Behind the forks of a pallet truck stands a plate that keeps the load from sliding onto the mast; two posts hold it up. Take the lower fixing bolt as datum, with y toward the load. Each post bolts to the flat end of the fork frame with two M12 bolts, at heights 0 and 140. The frame there is 40 deep, from y = −20 to 20. The backrest's rear face stands at y = 52, and a post can meet it from 320 up to its top edge at 825. In an emergency stop 1,500 kg pushes the backrest with 2.1 kN, so one post takes 1.05 kN, at worst at the top edge. 120 posts are made a year.

The post is a cantilever that must also step forward by 32 mm, from the frame's face to the backrest. Cut flat from 12 mm S355 plate and set on edge, it does both without a bend.

The largest moment is at the upper bolt: 1.05 kN × 685 mm = 0.72 kN m. The post is about 67 mm deep there. Less the bolt hole, its section modulus is about 7,100 mm³, which gives 101 MPa against a yield of 355.

Above that the moment falls, so the rear edge tapers from 72 mm deep to 30 at the top. The two large bends in the outline have 50 mm radii for a smooth edge; both point outward, where stress doesn't gather anyway. The post ends 10 mm below the backrest's top edge and is welded to it. The bolt holes are 13.5 mm. Being flat, the same post fits left and right.

The part in FreeCAD (millimetres):

```python
"""Backrest post. The lower bolt, the brief's datum, lies at y = 1210, z = 225 here; z is up, and x = 0 is the middle of the plate's thickness."""

import math

import FreeCAD as App
import Part
from FreeCAD import Vector

X = Vector(1, 0, 0)
CLEAR = {3: 3.4, 4: 4.5, 5: 5.5, 6: 6.6, 8: 9, 10: 11, 12: 13.5, 16: 17.5, 20: 22}
BAR_Y = 1190
BAR = (680, 40, 100)
BAR_LOW = 91
BAR_SPAN = 407
BAR_FACE, BAR_TOP = BAR_Y + BAR[1], BAR_LOW + BAR_SPAN
BAR_MID = BAR_Y + BAR[1] / 2
FORK = (100, 40, 1150)
FORK_FACE = BAR_FACE + FORK[1]
POST_T = 12
POST_BOLTS = [(BAR_MID, 225), (BAR_MID, 365)]
BACKREST_T = 8
BACKREST_ZS = (300, 545, 1050)


def at_x(x, points):
    return [Vector(x, y, z) for y, z in points]


def outline(x, *corners):
    """A closed face at x through (y, z) corners; a third number rounds the corner."""
    points = at_x(x, [c[:2] for c in corners])
    paths = []
    for i, corner in enumerate(corners):
        p = points[i]
        if len(corner) < 3:
            paths.append([p])
            continue
        radius = corner[2]
        a = (points[i - 1] - p).normalize()
        b = (points[(i + 1) % len(points)] - p).normalize()
        half = a.getAngle(b) / 2
        setback = radius / math.tan(half)
        middle = p + (a + b).normalize() * (radius / math.sin(half) - radius)
        paths.append([p + a * setback, middle, p + b * setback])
    edges = []
    for i, path in enumerate(paths):
        edges.append(Part.LineSegment(paths[i - 1][-1], path[0]).toShape())
        if len(path) == 3:
            edges.append(Part.Arc(*path).toShape())
    return Part.Face(Part.Wire(edges))


def along_x(face, length):
    """Extrudes a face in (y, z)."""
    return face.extrude(X * length)


def holes(points, way, d, depth):
    return [Part.makeCylinder(d / 2, depth, p, way) for p in points]


back = FORK_FACE - BACKREST_T
post = along_x(
    outline(
        -POST_T / 2,
        (BAR_Y, BAR_LOW + BAR[2], 8),
        (BAR_FACE, BAR_LOW + BAR[2], 8),
        (back, BAR_TOP - BAR[2], 50),
        (back, BACKREST_ZS[2] - 10),
        (back - 30, BACKREST_ZS[2] - 10, 8),
        (BAR_Y, BAR_TOP + 60, 50),
    ),
    POST_T,
)
for hole in holes(at_x(-POST_T / 2, POST_BOLTS), X, CLEAR[12], POST_T):
    post = post.cut(hole)

result = post
Part.show(result)
```
